Under a plastic cap on a robot's shoulder lie moving cables and oil plugs. Dust and splashes must stay out (IP64), and the cap is taken off at every oil change.

Measured from the centre of the opening:
- the metal side is a flat machined ring, from Ø190 to Ø234
- the cap stands on a 3 mm rim that wanders between 106 and 115 mm from the centre, and is drawn inward past each screw to a small flat foot
- four M4 screws, 102 mm from the centre and 90° apart, hold the cap
- the cap is moulded, so its rim isn't perfectly flat, and it can't bear a heavy squeeze

1,500 are needed a year.

The cap's rim isn't round, so a seal that followed it would need an exact position and an odd shape. I cover the whole metal ring instead: Ø234 outside, Ø190 inside. The rim then lands on rubber wherever it runs, and the gasket can't be put on wrongly except by its four 4.5 mm holes.

At the screws the seal has to pass inside the hole, or water would follow the thread. There 4.75 mm of rubber remain between hole and opening, under the cap's feet.

The sheet is soft nitrile rubber (NBR), 1.5 mm thick, squeezed to 1.2 mm. Because only the narrow rim presses on it, four small screws can do that. They stand 144 mm apart, though, and the squeeze midway between them is the weak spot, to be tested with dust and spray. A flat ring with holes is a plain job for a cutting die.

EPDM, common for covers like this, would be the wrong rubber here: it swells and softens in most gear oils, and at an oil change some oil will drip on the ring's lower edge. Nitrile rubber withstands those oils. It has to be a soft grade, for the cap's sake. Sunlight and ozone crack it sooner than EPDM, so its outer edge should be looked over whenever the cap is off.

The model, in FreeCAD:

```python
"""Shoulder gasket."""

import math
import FreeCAD as App
import Part
from FreeCAD import Vector

CLEAR = {4: 4.5}


def polar(r, angle):
    return r * math.cos(math.radians(angle)), r * math.sin(math.radians(angle))


def circle_of(r, count, start=0):
    return [polar(r, start + k * 360 / count) for k in range(count)]


GASKET = 1.5
CAP_PAD = 117
CAP_BORE = 190
CAP_SCREWS = circle_of(102, 4, 22.5)


def gasket(outline, window, spots, d):
    part = Part.makeCylinder(outline / 2, GASKET)
    holes = [Part.makeCylinder(window / 2, GASKET)]
    for x, y in spots:
        holes.append(Part.makeCylinder(d / 2, GASKET, Vector(x, y, 0)))
    return part.cut(holes)


result = gasket(2 * CAP_PAD, CAP_BORE, CAP_SCREWS, CLEAR[4])  # soft NBR sheet, as gear oil drips on it
Part.show(result)
```
